When a circuit breaker opens, each of its four contact carriers swings forward about a pivot and must be caught softly by two buffers against the chamber's upright front wall, 42 mm ahead of the pivot. The carrier's flat front face lies 9 mm ahead of the pivot while it stands upright, and must come to rest leaning 16° forward, touching the buffers about 80 mm up the carrier; on each side of the pole's middle there is room from 9.3 mm, where a window in the wall ends, to 26.4 mm, where the rounding to the chamber's side begins. All eight buffers share an estimated 5 J at each opening, in a chamber that sees hot arc gas and ozone, and 16,000 a year are needed.

A carrier that leans 16° would strike a square block on its edge, so the buffer is a wedge whose face leans by the same 16°. The carrier then lands on the whole face, 13 mm wide and 20 mm long, of which the rounded corners leave 17.9 mm flat.

The wedge stands 14.1 mm out from the wall at its lower end and 8.5 mm at its upper end, which is where the open carrier's face lies between 70 and 90 mm from the pivot's level along the carrier. Its two free corners are rounded at 1 mm.

Each buffer takes 5 / 8 = 0.6 J and gives by an estimated 1 mm, still to be tested. HNBR stands heat and ozone better than ordinary nitrile rubber. At 16,000 a year it is moulded, with the gate on the flat back, which is glued to the wall, so no gate mark lies where the carrier strikes. The width of 13 mm fits between the window and the chamber's side.

CAD program (build123d, mm):

```python
"""Opening buffer. A wedge of 90 Shore A on the chamber's front wall; the eight give about 1 mm to the 5 J of an opening stroke.
x runs to the rear, y up and z across the pole. The wall lies at x = 98, the carrier's pivot at x = 140, y = 108;
CARRIER_BACK begins with the x of the upright carrier's front face."""

import math
from build123d import *

def polar(centre, r, angle):
    return (centre[0] + r * math.cos(math.radians(angle)), centre[1] + r * math.sin(math.radians(angle)))


def heading(a, b):
    return math.degrees(math.atan2(b[1] - a[1], b[0] - a[0]))


def turned(point, centre, angle):
    return polar(centre, math.dist(point, centre), heading(centre, point) + angle)


CASE_FRONT = 88
CASE_WALL = 10
CARRIER_PIVOT = (140, 108)
CARRIER_SWING = 16
CARRIER_BACK = (131, 135)
BUFFER_W = 13
BUFFER_Z = (178, 198)
Y = Plane.XZ
Z = Plane.XY


def outline(*corners):
    """A polygon; a third number rounds that corner."""
    points = [c[:2] for c in corners]
    if sum(a[0] * b[1] - a[1] * b[0] for a, b in zip(points, points[1:] + points[:1])) < 0:
        points.reverse()
    with BuildSketch() as sketch:
        Polygon(*points, align=None)
        for u, v, r in (c for c in corners if len(c) > 2 and c[2]):
            fillet(sketch.vertices().sort_by_distance((u, v, 0))[0], r)
    return sketch.sketch


def pad(plane, start, end, *sketches, draft=0, edge=0, mode=Mode.ADD):
    """Extrudes sketches from one coordinate to another; with draft they narrow toward the end, and edge rounds the rim there."""
    if plane is Y:
        start, end = -start, -end
    faces = [f if f.normal_at().Z > 0 else -f for sketch in sketches for f in sketch.faces()]
    with BuildPart(mode=Mode.PRIVATE):
        solids = [extrude(f, abs(end - start), taper=draft, mode=Mode.PRIVATE).solid() for f in faces]
    if edge:
        solids = [s.fillet(edge, s.faces().sort_by(Axis.Z)[-1].edges()) for s in solids]
    add([plane.offset(start) * (s if end > start else s.mirror(Plane.XY)) for s in solids], mode=mode)


wall = CASE_FRONT + CASE_WALL
low, high = (turned((CARRIER_BACK[0], z), CARRIER_PIVOT, CARRIER_SWING) for z in BUFFER_Z)
with BuildPart() as part:
    pad(Z, 0, BUFFER_W, outline((wall, low[1]), (*low, 1), (*high, 1), (wall, high[1])))

result = part.part
```
